Four busbars of different poles lie one above the other at 75 mm pitch, each held at mid-length on an insulator by an M8 screw at 17 N·m, and this part ties the four insulator heads together so that they share the force of a short circuit. It lies across the bars between two sets of washers, 24 across and 2 thick, with terminal posts on the inner bars 15 to either side of the screws' line and cable lugs 30 in front of the bars, under which the screw heads must also fit. The worst fault pushes one outer bar along the row with 0.2 × 75.6² × 303 / 75 = 4.6 kN, of which up to three quarters, 3.5 kN, passes to the other heads; the system is 415 V, indoors, and takes 1,000 of these a year.

This piece bridges live poles, so it has to insulate as well as carry 3.5 kN. G10 laminate does both, and a plain strip needs only a saw and a drilling jig.

It is 257 × 24 × 8, with four holes of 9 at 75 pitch. The width matches the washers and leaves 3 to the terminal posts on either side. Beside a hole (24 - 9) × 8 = 120 mm² remains, so 3.5 kN gives 29 MPa. If a screw bears on the hole's wall, the pressure is 3,500 / (8 × 8) = 55 MPa.

A screw at 17 N·m clamps with about 10.6 kN. Spread by the washer over 389 mm², that is 27 MPa on the laminate. The ends run 16 past the outer holes, so every washer is fully supported. Between neighbouring washers 51 of bare laminate surface separates the poles.

CAD program (CadQuery, mm):

```python
"""Bar strap."""

import cadquery as cq

INSERT_THREAD = 8
STRAP_WIDTH, STRAP_THICK, STRAP_END = 24, 8, 16
BAR_PITCH = 75
POLES = (1.5, 0.5, -0.5, -1.5)  # L1, L2, L3 and N, in pitches above the middle
CLEARANCE = {6: 6.6, 8: 9, 10: 11, 12: 13}  # ISO 273

result = (
    cq.Workplane("XY")
    .box(
        2 * (POLES[0] * BAR_PITCH + STRAP_END),
        STRAP_WIDTH,
        STRAP_THICK,
        centered=(True, True, False),
    )
    .faces(">Z")
    .workplane(origin=(0, 0, 0))
    .pushPoints([(pole * BAR_PITCH, 0) for pole in POLES])
    .hole(CLEARANCE[INSERT_THREAD])
)
```
